At the bottom of a sloping storage lane, something must catch the sliding workpieces without letting them topple over it.

- The lane falls 22 degrees. Its floor ends in a face 62 mm wide and 12 mm thick, with two M4 threads 44 mm apart, 6 mm below its top.
- A 1 mm slide strip lies on the floor.
- Side rails 3 mm thick lie against both edges of the floor, end flush with it, reach down to its underside and rise 22 mm above it. Their corners have a 3 mm radius. Their cut ends must not be left exposed to hands.
- Pieces are 40 mm in diameter, 25 or 40 mm high, and up to 0.2 kg. They arrive after sliding 123 mm, with friction of about 0.2.
- Students take pieces out by hand from above.
- 200 a year.

A piece arrives at about 0.7 m/s, with 0.5 × 0.2 × 0.46 = 0.05 J. A flat plate is enough, laser cut from 3 mm stainless sheet and tumbled to take the edges off. It needs no bend and no coating that pieces would chip.

Height is what matters. The tallest piece has its centre of mass 20 mm above the slide strip, so 21 mm above the floor. The stop rises 22 mm above the floor, level with the rails, and catches the piece just above that centre. It is still low enough to reach over.

At 68 mm wide it covers the floor and both rail ends, and its corners have a 3 mm radius, like the rails' own, so no flat rail end shows past them. It reaches down to the floor's underside, where two 4.5 mm holes meet the threads.

The model, in build123d:

```python
"""Chute stop, drawn lying flat: y points up from the level of the floor's top, and z = 0 is the face that lies against the floor's end."""

from build123d import *

CLEAR = {2: 2.4, 3: 3.4, 4: 4.5, 5: 5.5, 8: 9, 10: 11}
CHUTE_W = 62
CHUTE_T = 12
CHUTE_RAIL_H = 22
CHUTE_SHEET = 3
CHUTE_PORT_X = 22
CUT = Mode.SUBTRACT


def pair(a):
    return (-a / 2, a / 2)


with BuildPart() as stop:
    with BuildSketch():
        with Locations((0, -CHUTE_T)):
            RectangleRounded(CHUTE_W + 2 * CHUTE_SHEET, CHUTE_T + CHUTE_RAIL_H, 3, align=(Align.CENTER, Align.MIN))
        with Locations(*[(x, -CHUTE_T / 2) for x in pair(2 * CHUTE_PORT_X)]):
            Circle(CLEAR[4] / 2, mode=CUT)
    extrude(amount=CHUTE_SHEET)

result = stop.part
```
